A hydraulic motor must be bolted to the end of a slewing drive's worm tube by a part that also holds back the worm's bearing, which pushes outward with up to 223 kN. From the tube's end face, the bearing seat is an 88.9 mm bore with the cup's back 7 mm inside and a shim pack of 0.5 to 1.5 mm before it; four M12 threads, 20 mm deep, lie at ±48 by ±23.5 mm, and the worm's 42 mm shaft ends 8 mm outside. The motor has an SAE J744 A flange, with an 82.55 mm pilot and two M12 bolts 106.4 mm apart on the 48 mm axis, the drive's output face passes 51 mm from the worm's axis and must stay clear, and the joint must be tight to IP65, on 1,000 drives a year.

At rest each screw carries 223 / 4 = 56 kN, and the flange bends between screws and bearing. I therefore cast it in 42CrMo4, 26 mm thick, and use M12 screws of class 12.9. Their heads sink 13 mm, below the motor's face, with 13 mm of steel under them.

The outline is a lozenge, 130 mm long to reach the motor's bolts but only 98 mm wide, which keeps it 2 mm behind the output face. It has 1° draft.

A spigot 6 mm long centres the adapter in the bearing seat, presses on the shims and carries an O-ring. A 42 x 55 x 8 mm shaft seal sits inside it. Spigot and seal seat are turned in one chucking, so the lip runs true to the worm. The motor's pilot recess is 82.58 mm wide and 9 mm deep.

CAD program (CadQuery, mm):

```python
"""Motor adapter."""

import math
import cadquery as cq

CHAMFER = 1
CAP_RING = (85, 2)
GROOVE_DEPTH, GROOVE_WIDTH = 0.8, 1.35  # in cords
CAP_RING_Z = -3
TUBE_R = 49
LOBE_R = 65
LOBE_ANGLE = 30.5
LOBE_ROUND = 4
DRAFT = 1  # on the castings
CAP_T = 26
CAP_SCREWS = [(x, y) for x in (-48, 48) for y in (-23.5, 23.5)]
CAP_SCREW_SEAT = (13.5, 20, 13)
PILOT_D, PILOT_DEPTH, MOTOR_BOLTS, MOTOR_THREAD = 82.58, 9, 106.4, 12  # SAE J744 A, two bolts, for a pilot of 82.55
THROAT_D = 48
SPIGOT_L, SPIGOT_PLAY = 6, 0.04
SHAFT_SEAL_D = 55
SHAFT_SEAL_Z = 5
BEARING_D = 88.9


def polar(radius, angle):
    return radius * math.cos(math.radians(angle)), radius * math.sin(math.radians(angle))


def o_ring_groove(bore, cord, z):
    """Ring that cuts the groove in a spigot that seals in this bore."""
    return (
        cq.Workplane("XZ")
        .moveTo(bore / 2 - GROOVE_DEPTH * cord + cord / 2, z)
        .rect(cord, GROOVE_WIDTH * cord)
        .revolve(360, (0, 0, 0), (0, 1, 0))
    )


def lozenge():
    """Outline of the flange: two lobes whose flanks are tangent to the tube."""
    touch = LOBE_ANGLE + math.degrees(math.acos(TUBE_R / LOBE_R))
    outline = cq.Sketch()
    for turn in (0, 180):
        outline = (
            outline
            .segment(polar(TUBE_R, turn - touch), polar(LOBE_R, turn - LOBE_ANGLE))
            .arc(polar(LOBE_R, turn - LOBE_ANGLE), polar(LOBE_R, turn), polar(LOBE_R, turn + LOBE_ANGLE))
            .segment(polar(LOBE_R, turn + LOBE_ANGLE), polar(TUBE_R, turn + touch))
            .arc(polar(TUBE_R, turn + touch), polar(TUBE_R, turn + 90), polar(TUBE_R, turn + 180 - touch))
        )
    return outline.assemble().vertices("<X or >X").fillet(LOBE_ROUND).reset()


def cap_body():
    """Flange, spigot, O-ring groove and screw seats."""
    flange = cq.Workplane("XY", origin=(0, 0, CAP_T)).placeSketch(lozenge()).extrude(-CAP_T, taper=DRAFT)
    spigot = (
        cq.Workplane("XY")
        .circle((BEARING_D - SPIGOT_PLAY) / 2)
        .extrude(-SPIGOT_L)
        .faces("<Z")
        .edges()
        .chamfer(CHAMFER / 2)
    )
    return (
        flange
        .union(spigot)
        .cut(o_ring_groove(BEARING_D, CAP_RING[1], CAP_RING_Z))
        .copyWorkplane(cq.Workplane("XY", origin=(0, 0, CAP_T)))
        .pushPoints(CAP_SCREWS)
        .cboreHole(*CAP_SCREW_SEAT)
    )


# seal seat, throat and the motor's pilot
seat, pilot, floor, edge = SHAFT_SEAL_D / 2, PILOT_D / 2, CAP_T - PILOT_DEPTH, CHAMFER / 2
bore = (
    cq.Workplane("XZ")
    .polyline([
        (0, -SPIGOT_L), (seat + edge, -SPIGOT_L), (seat, 3 * edge - SPIGOT_L), (seat, SHAFT_SEAL_Z), (THROAT_D / 2, SHAFT_SEAL_Z),
        (THROAT_D / 2, floor), (pilot, floor), (pilot, CAP_T - edge), (pilot + edge, CAP_T), (0, CAP_T),
    ])
    .close()
    .revolve(360, (0, 0, 0), (0, 1, 0))
)

adapter = (
    cap_body()
    .cut(bore)
    .copyWorkplane(cq.Workplane("XY", origin=(0, 0, CAP_T)))
    .pushPoints([(-MOTOR_BOLTS / 2, 0), (MOTOR_BOLTS / 2, 0)])
    .hole(MOTOR_THREAD)
)

result = adapter
```
